Design the piece that joins a swivel castor to each bottom corner of a welded steel base. Take the base's outer corner as datum. A post 60 mm square ends there, and two horizontal 60 mm tubes run away from it along the width and the depth, their undersides level with the post's end.

The castor has a 3 mm top plate, 94 x 70 mm, with four 9 mm holes for M8 screws. Their centres lie 13 and 87 mm from the datum along the width, and 15 and 65 mm along the depth. Nothing may stand out past the base's outer faces. On an uneven floor one castor can carry 2.8 kN, and its wheel trails 38 mm from the swivel axis. Castors must be replaceable from below. We need 240 a year.

The screws can only be reached from below, so this piece has to hold their threads. I make it a flat mild steel plate, 100 x 80 x 10 mm, laser-cut and welded under the corner.

Its outer edges lie flush with the base. It bears on the post and on both tubes, so the load of a swivelled wheel does not hang on the post alone. The four M8 threads sit on the 74 x 50 mm pattern, centred in the plate.

Thickness follows from the thread. Two of the holes end against the undersides of the tubes, so a screw must not come out at the top. An M8 x 12 screw passes the 3 mm castor plate and enters 9 mm, a little more than its own diameter, and stops 1 mm short of the tube. The corners are rounded to 4 mm.

The part in CadQuery (millimetres):

```python
"""Castor pad; origin in the middle of its underside, 50 mm along the width (x) and 40 mm along the depth (y) from the base's outer corner; z points up to the tubes."""

import cadquery as cq

CASTOR_PAD = (100, 80, 10)
CASTOR_HOLES = (74, 50)

result = (
    cq.Workplane("XY")
    .box(*CASTOR_PAD, centered=(True, True, False))
    .edges("|Z")
    .fillet(4)
    .faces(">Z")
    .workplane(origin=(0, 0, 0))
    .rarray(*CASTOR_HOLES, 2, 2)
    .hole(8)
)
```
